A motor controller board, 45 x 18.8 mm, lies over an insulating film of the same size on a 14 mm wide aluminium arm of a drone. It needs a support at each end that holds it to the film. The middle 30 mm of the board's underside carries soldered parts and must stay free, with at least 1.2 mm of height below the board. A capacitor's two legs are soldered through the board 15.8 mm from its middle, toward one end, and their joints must stay free too. Board and parts weigh about 10 g and are accelerated at up to 79 m/s², with motor vibration on top. Two go under each board and eight into each aircraft, so 120,000 are needed a year.

Adhesive foam supports the board, damps vibration and bonds both faces without screws. A plain strip can be cut from sheet with a steel-rule die, many at a stroke, which suits 120,000 a year.

The strip is 18.8 mm long, the full width of the board, and 5.5 mm wide. Two of them leave 34 mm free in the middle, and the strip's edge stays 1.2 mm from the centres of the capacitor's legs. At 1.5 mm thick they give the soldered parts their height with a little to spare for squeeze.

The load is small: 0.010 kg x 79 m/s² = 0.8 N. Over the arm's 14 mm width the two strips bear on 154 mm², so the foam sees about 5 kPa. The corners have a 1 mm radius.

The part in FreeCAD (millimetres):

```python
"""Controller pad."""

import FreeCAD as App
import Part
from FreeCAD import Vector

ESC_W = 18.8
ESC_PAD_T = 1.5
ESC_PAD_L = 5.5

pad = Part.makeBox(ESC_PAD_L, ESC_W, ESC_PAD_T, Vector(-ESC_PAD_L / 2, -ESC_W / 2, 0))
corners = [
    e for e in pad.Edges
    if e.BoundBox.ZLength > ESC_PAD_T / 2
]
pad = pad.makeFillet(1, corners)

result = pad
Part.show(result)
```
